Design the flexible face that presses a wafer on a polishing pad, and grips it by vacuum for lifting.

- Datum: head axis; heights from the pad, with a new retaining ring.
- Wafer: 200 mm across, 0.725 mm thick, face down on the pad.
- Retaining ring round it: bore 201 mm.
- Backing plate inside: 194 mm across, from 6 to 20.5 mm, with 19 holes of 10 mm through which air passes.
- Clamp: the plate's top and a face at 22 mm hold this part between diameters 170.1 and 194 mm, with six M4 screws on 183 mm.
- Air: up to 49 kPa to press, 70 kPa below atmosphere to grip.
- As the ring wears, the wafer rises toward the plate by up to 2 mm.
- Slurry of pH 2 to 11, 20 to 50 °C; it must not scratch the wafer.
- 30 a year, besides spares.

The face has to be soft, clean and even, so the part is a silicone cup, pressed in a two-part mould. Its inward lip is stretched off the core, which saves a split core.

The floor is 200 mm across like the wafer, flat to 1 mm from its edge, and 3 mm thick. It starts 0.725 mm up, on the wafer's back, and leaves 2.3 mm below the plate for the ring's wear.

The side wall is only 1 mm thick, so that it folds easily as the floor moves and passes little force to the wafer's edge. It has 0.5 mm to the ring outside and 2 mm to the plate inside.

The lip is 1.8 mm thick in a 1.5 mm gap, which seals it. Its 172 mm opening clears the clamp's inner edge, and six 4.5 mm holes pass the screws.

Vacuum must dimple the floor into the plate's holes to hold the wafer. With 3 mm of rubber the dimples are shallow, so the grip is to be tested.

CAD program (OpenSCAD, mm):

```openscad
// Membrane.

$fn = 360;

WAFER_D = 200;
WAFER_T = 0.725;
RING_T = 22;
MEMBRANE_T = 1.5;
MEMBRANE_LIP_R = 86;
MEMBRANE_PCD = 183;
SQUEEZE = 0.3;
CLEAR_4 = 4.5;
eps = 0.01;

r = WAFER_D / 2;
t = MEMBRANE_T;
lip_z = RING_T - t - SQUEEZE;
floor_z = WAFER_T + 2 * t;

// Points on a pitch circle about z.
function ring_of(pcd, count, z = 0, start = 0) =
    [for (k = [0 : count - 1])
        let (a = start + 360 * k / count)
        [pcd / 2 * cos(a), pcd / 2 * sin(a), z]];

// Points on an arc about centre, from one angle to another.
function arc(centre, radius, from, to, steps = 16) =
    [for (k = [0 : steps])
        let (a = from + (to - from) * k / steps)
        centre + radius * [cos(a), sin(a)]];

// A profile (radius, height) revolved about z.
module body() {
    rotate_extrude()
        polygon(concat(
            [[0, WAFER_T]],
            arc([r - 1, WAFER_T + 1], 1, -90, 0),
            arc([r - 1.5, RING_T - 1.5], 1.5, 0, 90),
            [[MEMBRANE_LIP_R, RING_T], [MEMBRANE_LIP_R, lip_z]],
            arc([r - 1.5, lip_z - 0.5], 0.5, 90, 0),
            arc([r - 1.5, floor_z + 0.5], 0.5, 0, -90),
            [[0, floor_z]]
        ));
}

// Round holes going down from the points.
module holes(points, d, depth) {
    for (p = points)
        translate(p - [0, 0, depth + eps])
            cylinder(d = d, h = depth + 2 * eps);
}

difference() {
    body();
    holes(ring_of(MEMBRANE_PCD, 6, RING_T), CLEAR_4, t + SQUEEZE);
}
```
